One rib of a drone's wing stands at the inner end of the control surface. It keeps the two skins apart and passes their air load to the spar. Two per aircraft, 240 a year.

Datum: x from the centre line, y aft from the tip of the nose probe.
- Outer face no further out than x 557.5; the control surface moves 2 mm beyond.
- Skins: formed ABS, 1 mm, bonded over the rib's edges. The section runs from y 485 to 753 and is 40 thick at most.
- The nose seam's backing reaches about 11 behind the leading edge.
- Spar: aluminium, 3 thick and 30 high, crossing at y 606 and 13.5° off square. It runs through unbroken, and must be free to slide as the skins grow.
- A servo lead and a thin coaxial cable pass at y 625.
- About 40 N of lift at 4 g. Strong sun.

Heat picks the material. Over the rib's length of about 245 mm, aluminium would grow some 0.7 mm less than ABS skins for 40 K of warming, and strain the bond. So the rib is ABS too, laser-cut from 2 mm sheet, which is ample for 40 N spread along its edges.

The outline follows both skins with 0.15 for adhesive. It starts just behind the nose backing and ends where the tail is 4 mm deep, since a thinner tip would only break off.

The spar's slot is closed all round, so the spar keeps its full edges and the rib is threaded onto it. The slot is 3.8 wide, because a slanting 3 mm spar takes that much through a 2 mm rib with 0.2 of play, and it is left unbonded.

Four round windows, 13 to 24 across, leave a rim of about 7 mm. A 10 mm hole passes the two cables.

The part in FreeCAD (millimetres):

```python
"""Elevon rib, drawn flat: here x is the brief's y, y is the height above the floor, and z runs outboard from the rib's middle plane, which stands at the brief's x 556.5."""

import math
import FreeCAD as App
import Part
from FreeCAD import Vector


class Row:
    def __init__(self, *values):
        self.values = values
        (self.x, self.lead, self.trail, self.parting, self.crown, self.belly,
         self.above, self.below, self.full, self.washout, self.reflex) = values


SEAM_X = 205
TIP_X = 1015
ROOT_ROW = Row(SEAM_X, 343, 678, 173, 200, 147, 1.1, 1.1, 0, 0, 0)
TIP_ROW = Row(TIP_X, 670, 850, 180, 191, 168, 1.1, 1.1, 0, 9, 6)  # the chord, and the washout and reflex that trim the wing
UP, DOWN = 1, -1
SKIN = 1
LIGHT_RIB = 2  # the wing's ribs are of the skins' ABS, so that both grow alike in the sun
BOND = 0.15
PLAY = 0.2
LINING = SKIN + BOND  # depth of all that is bonded under a skin
NOSE_LAP = 10
WINGLET_SPIGOT = 12
ELEVON_RIB_X = 556.5
TIP_RIB_X = TIP_X - WINGLET_SPIGOT - LIGHT_RIB / 2
SPAR = 3
SPAR_ENDS = ((228, 527), (TIP_RIB_X + 5, 714))
SPAR_DEPTH = LINING + 3
RIB_RIM = 7
SERVO_LEAD_HOLE = 10
LOOM_BEHIND = 19


def row(x):
    """The row at x, on the straight taper of the wing."""
    share = (x - SEAM_X) / (TIP_X - SEAM_X)
    return Row(*(a + share * (b - a) for a, b in zip(ROOT_ROW.values, TIP_ROW.values)))


def aerofoil(w, depth, edge, full=0):
    """Half thickness at w, the root of the share of the chord."""
    def swell(v):
        return v * (1 - v * v) * (1 + full * v * v)
    crest = math.sqrt(2 / (3 * (1 - full) + math.sqrt(9 * (1 - full) ** 2 + 20 * full)))
    return (depth - edge * crest ** 4) * swell(w) / swell(crest) + edge * w ** 4


def rise(r, w):
    """How far the section's middle line lies above its leading edge."""
    return r.washout * w ** 2 + r.reflex * w ** 8


def outside(x, w, side):
    r = row(x)
    depth, edge = (r.crown - r.parting, r.above) if side == UP else (r.parting - r.belly, r.below)
    return r.lead + (r.trail - r.lead) * w * w, r.parting + rise(r, w) + side * aerofoil(w, depth, edge, r.full)


def under(x, w, side, depth):
    """y and z of the surface that lies depth under the outside."""
    y, z = outside(x, w, side)
    wy, wz = (b - a for a, b in zip(outside(x, w - 0.0001, side), outside(x, w + 0.0001, side)))
    xy, xz = ((b - a) / 0.02 for a, b in zip(outside(x - 0.01, w, side), outside(x + 0.01, w, side)))
    ny, nz = side * wz / math.hypot(wy, wz), -side * wy / math.hypot(wy, wz)
    reach = depth * math.hypot(1, xy * ny + xz * nz)
    return y + reach * ny, z + reach * nz


def solve(short, a, b):
    """Where short() stops being true, between a and b."""
    for _ in range(26):
        middle = (a + b) / 2
        a, b = (middle, b) if short(middle) else (a, middle)
    return middle


def station(x, y, side, depth=0):
    return solve(lambda w: under(x, w, side, depth)[0] < y, 0, 1.1)


def height(x, y, side, depth=0):
    return under(x, station(x, y, side, depth), side, depth)[1]


def chord_y(x, share):
    return row(x).lead + share * (row(x).trail - row(x).lead)


def middle_z(x, y):
    return (height(x, y, UP) + height(x, y, DOWN)) / 2


def room(x, y, depth=LINING):
    """Clear height between the skins."""
    return height(x, y, UP, depth) - height(x, y, DOWN, depth)


def nose_lap(x):
    """Where the strip behind the leading edge ends."""
    return row(x).lead + NOSE_LAP * math.hypot(1, row(x + 0.5).lead - row(x - 0.5).lead)


def steps(a, b, count):
    return [a + (b - a) * i / count for i in range(count + 1)]


SPAR_SWEEP = math.atan2(SPAR_ENDS[1][1] - SPAR_ENDS[0][1], SPAR_ENDS[1][0] - SPAR_ENDS[0][0])


def spar_y(x):
    return SPAR_ENDS[0][1] + (x - SPAR_ENDS[0][0]) * math.tan(SPAR_SWEEP)


def spar_edge(x, side):
    return Vector(x, spar_y(x), height(x, spar_y(x), side, SPAR_DEPTH))


def loom_at(x):
    """Where the wing's cables run, behind the spar."""
    return x, spar_y(x) + LOOM_BEHIND, middle_z(x, spar_y(x) + LOOM_BEHIND)


def between_skins(x, spots, thick, depth=LINING):
    """The outline of a plate at x which clears both skins by a bond line."""
    edges = []
    for side, least in ((UP, min), (DOWN, max)):
        edges.append([Vector(s, least(height(x + t, s, side, depth) for t in (-thick / 2, thick / 2)), -thick / 2)
                      for s in spots])
    top, bottom = edges
    upper, lower = Part.BSplineCurve(), Part.BSplineCurve()
    upper.interpolate(top)
    lower.interpolate(bottom)
    return Part.Face(Part.Wire([
        lower.toShape(),
        Part.LineSegment(bottom[-1], top[-1]).toShape(),
        upper.toShape(),
        Part.LineSegment(top[0], bottom[0]).toShape(),
    ]))


def rib_outline(x, thick):
    """From the nose strip to where the tail is 4 deep."""
    def clear(y):
        return min(room(x + t, y) for t in (-thick / 2, thick / 2))
    lead = max(row(x + t).lead for t in (-thick / 2, thick / 2))
    front = nose_lap(x + thick / 2) + BOND
    back = solve(lambda y: clear(y) > 4, chord_y(x, 0.5), row(x).trail)
    return between_skins(x, [lead + w * w for w in steps(math.sqrt(front - lead), math.sqrt(back - lead), 20)], thick)


def rib(x, thick, windows=(), holes=()):
    """windows: y of each lightening hole; holes: (y, z, diameter). The spar crosses at a slant."""
    plate = rib_outline(x, thick).extrude(Vector(0, 0, thick))
    cuts = []
    for y, z, d in [*((y, middle_z(x, y), round(room(x, y) - 2 * RIB_RIM)) for y in windows), *holes]:
        cuts.append(Part.makeCylinder(d / 2, thick + 2, Vector(y, z, -thick / 2 - 1)))
    top, bottom = (spar_edge(x - thick / 2, side).z for side in (UP, DOWN))
    width = SPAR / math.cos(SPAR_SWEEP) + thick * math.tan(SPAR_SWEEP) + PLAY
    cuts.append(Part.makeBox(width, top - bottom + PLAY, thick + 2,
                             Vector(spar_y(x) - width / 2, bottom - PLAY / 2, -thick / 2 - 1)))
    return plate.cut(cuts)


result = rib(ELEVON_RIB_X, LIGHT_RIB, (512, 545, 578, 650), [(*loom_at(ELEVON_RIB_X)[1:], SERVO_LEAD_HOLE)])
Part.show(result)
```
